Front wall of a sprayer's fan. Positions are from the fan's axis, seen from behind.
- In front: an 8 mm steel bearing plate, with M8 bolts at (±125, ±80). Its bearing screws stick out 2 mm rearward, within 46 mm of the axis. An 8 mm speed sensor passes at (-70, 0).
- Behind: a 380 mm impeller, whose disc begins 11 mm behind the bearing plate.
- Cowl, 496 mm across: eight posts with M6 threads at 238 mm radius, every 45 degrees from the top. Air pushes each rearward with about 25 N.
- Plant guard: three M6 pillars in front at 203 mm radius, at the top and 65 degrees to each side.
- Spray pipes: two M5 screws from the front at (±197.6, -41.9). No nut can be held behind.
- Spray mist. 30 a year.

Everything round the fan hangs on this wall, yet the loads are light, so it is a flat disc of 3 mm aluminium 5052, laser-cut and powder coated. The three upper posts bend it about the upper bearing bolts with 25 x (158 + 88 + 88) = 8.4 Nm. The disc is 484 mm wide there, less two bolt holes: about 12 MPa.

Its diameter is 510 mm. That leaves nearly 14 mm of metal outside the post holes, and the air leaves the slot along a wall that reaches 7 mm past the cowl's rim. The plate's 3 mm leave 8 mm to the turning disc.

The 104 mm hole in the middle clears the tips of the bearing screws, so the plate lies flat on the steel. Bolts and sensor get 9 mm holes, posts and pillars 6.6 mm.

For the pipes' M5 screws, 3 mm of aluminium would give fewer than four turns. Two clinch nuts pressed in from behind carry the threads.

The model, in CadQuery:

```python
"""Back plate."""

from math import cos, radians, sin
import cadquery as cq

BOTH = (-1, 1)
CLEAR = {3: 3.4, 4: 4.5, 5: 5.5, 6: 6.6, 8: 9, 10: 11}  # clearance holes; a tapped hole has its thread's size
CLINCH = {3: 4.2, 4: 5.4, 5: 6.4, 6: 8.7}  # holes for self-clinching nuts, which give thin sheet its threads
FLANGE_D = 104
TOWER_X = 125
BACK_D = 510
BACK_T = 3
COWL_POST_R = 238
COWL_POST_ANGLES = range(0, 360, 45)
FAN_BOLTS = [(a * TOWER_X, b * 80) for a in BOTH for b in BOTH]
PICKUP_R = 70
PICKUP = (-PICKUP_R, 0)
ARCH_R = 220
ARCH_END = 94
BRACKET_ALONG = (28, 530)
BRACKET_SCREW = 20
STAY_R = 203
STAY_ANGLES = (0, -65, 65)


def from_top(r, angle):
    return r * sin(radians(angle)), r * cos(radians(angle))


def on_leg(along, out=0.0):
    """A point beside the right leg of the nozzle arch, along from where the leg starts."""
    return cq.Vector(*from_top(ARCH_R + out, ARCH_END)) + cq.Vector(*from_top(along, ARCH_END + 90))


BRACKET_HOLES = [[(s * on_leg(u, -BRACKET_SCREW).x, on_leg(u, -BRACKET_SCREW).y) for s in BOTH] for u in BRACKET_ALONG]
COWL_POST_HOLES = [from_top(COWL_POST_R, a) for a in COWL_POST_ANGLES]
STAY_HOLES = [from_top(STAY_R, a) for a in STAY_ANGLES]


def make_back_plate():
    return (
        cq.Workplane("XY")
        .circle(BACK_D / 2)
        .circle(FLANGE_D / 2)
        .extrude(BACK_T)
        .faces(">Z")
        .workplane(origin=(0, 0, BACK_T))
        .pushPoints([*FAN_BOLTS, PICKUP])
        .hole(CLEAR[8])
        .pushPoints(COWL_POST_HOLES + STAY_HOLES)
        .hole(CLEAR[6])
        .pushPoints(BRACKET_HOLES[0])
        .hole(CLINCH[5])
    )


result = make_back_plate()
```
